- Keeps a 20 kg load from leaving a sloping vehicle rack over its side.
- Stands on the upper edge of the rack's side rail, a 3 mm thick web. That edge is 37 mm above the shelf on which the load rests, and it is straight for well over 100 mm.
- The plate must hold in the edge of a load up to 65 mm high, measured from the shelf.
- Between the two sides of the rack, at least 220 mm must stay open above, for loading by hand. The rails' outer faces are 320 mm apart.
- Load: 200 N outward, at worst at the plate's top.
- Hands reach past it at every loading; it lives outdoors.
- 500 a year.

A plain upright plate would stop a load from sliding out but not from riding up, so the top is folded inward as a lip. The web is 40 mm high and the lip reaches 40 mm in. That leaves 74 mm between shelf and lip, and 240 mm open between opposite lips.

The piece is 80 mm long in 3 mm S235, the rail's own thickness, so the two webs meet edge to edge in one weld. With 200 N at the top, the weld line sees about 200 × 40 / 120 mm³ = 67 MPa.

It is laser cut with one bend. At 80 mm it fits the tumbler, which breaks all the edges that hands meet. The web has a 4.5 mm hole, 16 mm off the middle and 20 mm up.

The part in build123d (millimetres):

```python
"""Drilled side plate. y is up, from the rail's upper edge, 37 above the shelf; z is inward, from the web's outer face."""

from build123d import *

PLATE_T = 3
RAIL_W = 40
SIDE_PLATE_L = 80
SIDE_PLATE_H = 40
SIDE_PLATE_HOLE = (-16, 20, 4.5)
ON_EDGE = (Align.CENTER, Align.MIN)


def fold(start, length, t, angle=90, radius=None):
    """A bend of inside radius t, unless one is given. start: x along the bend, y the way the sheet runs, z inward. Gives the same for the flange."""
    outside = (radius or t) + t
    axis = Axis(start.origin + start.z_dir * outside, start.x_dir)
    with BuildSketch(Plane(start.origin, start.x_dir, -start.y_dir)) as section:
        Rectangle(length, t, align=ON_EDGE)
    revolve(section.sketch, axis, angle)
    inward = start.z_dir.rotate(axis, angle)
    return Plane(axis.position - inward * outside, start.x_dir, inward)


def flange(plane, width, height, t):
    """A plain flange on a bend. Gives the plane at its far edge."""
    with BuildSketch(plane) as face:
        Rectangle(width, height, align=ON_EDGE)
    extrude(face.sketch, t, plane.z_dir)
    return Plane(plane.origin + plane.y_dir * height, plane.x_dir, plane.z_dir)


drilled = True

t = PLATE_T
with BuildPart() as side_plate:
    lip = fold(flange(Plane.XY, SIDE_PLATE_L, SIDE_PLATE_H - 2 * t, t), SIDE_PLATE_L, t)
    flange(lip, SIDE_PLATE_L, RAIL_W - 2 * t, t)
    if drilled:
        with Locations(SIDE_PLATE_HOLE[:2]):
            Hole(SIDE_PLATE_HOLE[2] / 2)

result = side_plate.part
```
